A key core in a lock's lever has to turn a small latch arm behind it. This part links them; 10,000 are needed a year.

Take the floor of the core's bore as zero, heights toward the key positive, mm. The bore is 14.2 in diameter about the plug's axis. An 8 mm hole continues 5.4 below the floor. A 7-pin core's back stands at 1.3, a 6-pin core's at 5.1, and both must be driven. The core's plug has two holes for 2.2 mm drivers, 7.5 apart.

The arm is 2 thick with a 5.1 square hole, and its front face belongs at −5.7. It must come off again, because it is fitted last, from behind.

When someone pries at the lever, the arm is pulled away from the core with 180 N, 8 mm off the axis. Dies must open in one straight line.

The shape is a stack of steps on one axis, which die casting in zinc gives in one shot with a single parting plane.

A flange 13.2 across and 1.2 thick lies on the bore's floor and takes the arm's pull. It stays 0.1 clear of a 7-pin core. Two prongs of 2.2, 12 long, rise from it with 0.4 fillets at their roots. They enter a 7-pin core by 11.9 and a 6-pin core by 8.1, so one length drives both.

The 7.8 neck turns in the 8 mm hole and is 0.3 longer than it, which leaves it free to turn once the arm is tight. Prying bends it with 1.44 N·m, about 34 MPa at its drafted end.

Below the neck a 5 mm square carries the arm. It is 1.8 long against the arm's 2, so a screw and washer clamp the arm itself. The M3 hole runs right through, cored at 2.3 and tapped.

The model, in FreeCAD:

```python
"""Tailpiece. Z points toward the key; its zero lies 5.8 above the bore's floor."""

import math

import FreeCAD as App
import Part
from FreeCAD import Vector

DEPTH = 28.4
LOBE_D = 14.2
CORE_L = 32
CORE_FACE = DEPTH - 0.9
BORE_FLOOR = CORE_FACE - CORE_L - 1.3
PLUG_HOLE = 8
ARM_Z = -11.5
ARM_T = 2
ARM_SQUARE = 5
PRONGS, PRONG_D, PRONG_L = [(-3.75, 0), (3.75, 0)], 2.2, 12  # SFIC tailpiece


def post(spots, d, z0, z1, angle):
    """Round bosses, sized at z0."""
    length = abs(z1 - z0)
    r_end = d / 2 - length * math.tan(math.radians(angle))
    direction = Vector(0, 0, math.copysign(1, z1 - z0))
    return Part.makeCompound(
        [Part.makeCone(d / 2, r_end, length, Vector(x, y, z0), direction) for x, y in spots]
    )


def square(size, corner, z):
    h = size / 2 - corner
    core = Part.makePolygon(
        [Vector(-h, -h, z), Vector(h, -h, z), Vector(h, h, z), Vector(-h, h, z), Vector(-h, -h, z)]
    )
    return core.makeOffset2D(corner).Wires[0]


def tailpiece_casting():
    tail = post([(0, 0)], LOBE_D - 1, BORE_FLOOR, BORE_FLOOR + 1.2, 2)
    tail = tail.fuse(post(PRONGS, PRONG_D, BORE_FLOOR + 1.2, BORE_FLOOR + 1.2 + PRONG_L, 0.8))
    # the prong roots
    roots = [
        e
        for e in tail.Edges
        if isinstance(e.Curve, Part.Circle) and abs(e.Curve.Radius - PRONG_D / 2) < 1e-4
    ]
    tail = tail.makeFillet(0.4, roots)
    tail = tail.fuse(post([(0, 0)], PLUG_HOLE - 0.2, BORE_FLOOR, ARM_Z, 0.8))
    arm_l = ARM_T - 0.2
    inset = arm_l * math.tan(math.radians(1))
    arm = Part.makeLoft(
        [
            square(ARM_SQUARE, 1, ARM_Z),
            square(ARM_SQUARE - 2 * inset, 1 - inset, ARM_Z - arm_l),
        ],
        True,
        True,
    )
    return tail.fuse(arm)


bore = Part.makeCylinder(
    3 / 2, BORE_FLOOR + 1.2 - (ARM_Z - ARM_T), Vector(0, 0, ARM_Z - ARM_T)
)  # M3

result = tailpiece_casting().cut(bore)
Part.show(result)
```
